- Connects a driven wheel to the half shaft of a small cart.
- Datum: the shaft's shoulder, 26 mm in diameter, against which the hub is clamped.
- Shaft: 20 mm, with a 6 × 6 × 36 mm parallel key from 10 to 46 mm. An M12 nut and a 35 mm washer clamp the hub at 58 mm.
- Wheel: a steel disc 4 mm thick with its inner face at 51 mm, a centre hole of 40.4 mm, and four M8 × 12 bolts on a 66 mm circle, put in from outside.
- Torque: up to 64 N m when the parking brake falls in while rolling.
- Room inside the wheel: 110 mm in diameter.
- Mud and wet grass.
- Quantity: 20 a year.

I check the key first. At 64 N m it presses with 64 / 0.010 = 6,400 N on the keyway's side, about 2.5 × 30 mm, which is 85 MPa. S355 carries that easily.

I turn the hub from one bar, with no weld between flange and sleeve. The sleeve is 40 mm in diameter and 58 mm long, bored 20 mm, with a 6 mm keyway broached right through. The flange is 86 mm across, which leaves metal outside the bolts. It is 8 mm thick and ends at 51 mm, where the disc rests. An M8 × 12 bolt passes the 4 mm disc and then fills the flange's thread exactly.

Beyond the flange the 40 mm diameter continues for 7 mm. It centres the disc with 0.2 mm all round, so the bolts only clamp. The hub is zinc plated, with its fits masked.

The part in FreeCAD (millimetres):

```python
"""Rear hub."""

import math
import FreeCAD as App
import Part
from FreeCAD import Vector

REAR_Y = 265
HUB_FROM, HUB_LENGTH, HUB_D, HUB_FLANGE, HUB_PCD, RIM_DISC = 212, 58, 40, (86, 8), 66, 4
HALF_SHAFT = 20
KEY = (6, 6, 36)


def polar(r, angle):
    return r * math.cos(math.radians(angle)), r * math.sin(math.radians(angle))


def stepped(steps, edge=0.5):
    """Outline (r, z) of a shaft with steps (diameter, from, to), each outer edge chamfered."""
    points = []
    for k, (d, z0, z1) in enumerate(steps):
        r = d / 2
        points += [(r - edge, z0), (r, z0 + edge)] if k == 0 or steps[k - 1][0] < d else [(r, z0)]
        points += [(r, z1 - edge), (r - edge, z1)] if k == len(steps) - 1 or steps[k + 1][0] < d else [(r, z1)]
    return points


def half_section(steps, bore=0, edge=0.5):
    """The sketch that is revolved for a shaft or sleeve."""
    z0, z1, r, e = steps[0][1], steps[-1][2], bore / 2, edge * bool(bore)
    inside = [(r + e, z1), (r, z1 - e), (r, z0 + e), (r + e, z0)] if bore else [(0, z1), (0, z0)]
    points = [Vector(x, 0, z) for x, z in stepped(steps, edge) + inside]
    return Part.Face(Part.makePolygon(points + points[:1]))


WHEEL_BOLTS = [polar(HUB_PCD / 2, 45 + 90 * k) for k in range(4)]
FLANGE_FACE = REAR_Y - RIM_DISC / 2 - HUB_FROM
REAR_HUB = [(HUB_D, 0, FLANGE_FACE - HUB_FLANGE[1]), (HUB_FLANGE[0], FLANGE_FACE - HUB_FLANGE[1], FLANGE_FACE), (HUB_D, FLANGE_FACE, HUB_LENGTH)]
KEYWAY_TOP = HALF_SHAFT / 2 + 2.8

hub = half_section(REAR_HUB, HALF_SHAFT).revolve(Vector(0, 0, 0), Vector(0, 0, 1), 360)
keyway = Part.makeBox(KEYWAY_TOP, KEY[0], HUB_LENGTH, Vector(0, -KEY[0] / 2, 0))
holes = [Part.makeCylinder(8 / 2, HUB_FLANGE[1], Vector(x, y, REAR_HUB[1][1])) for x, y in WHEEL_BOLTS]

result = hub.cut([keyway] + holes)
Part.show(result)
```
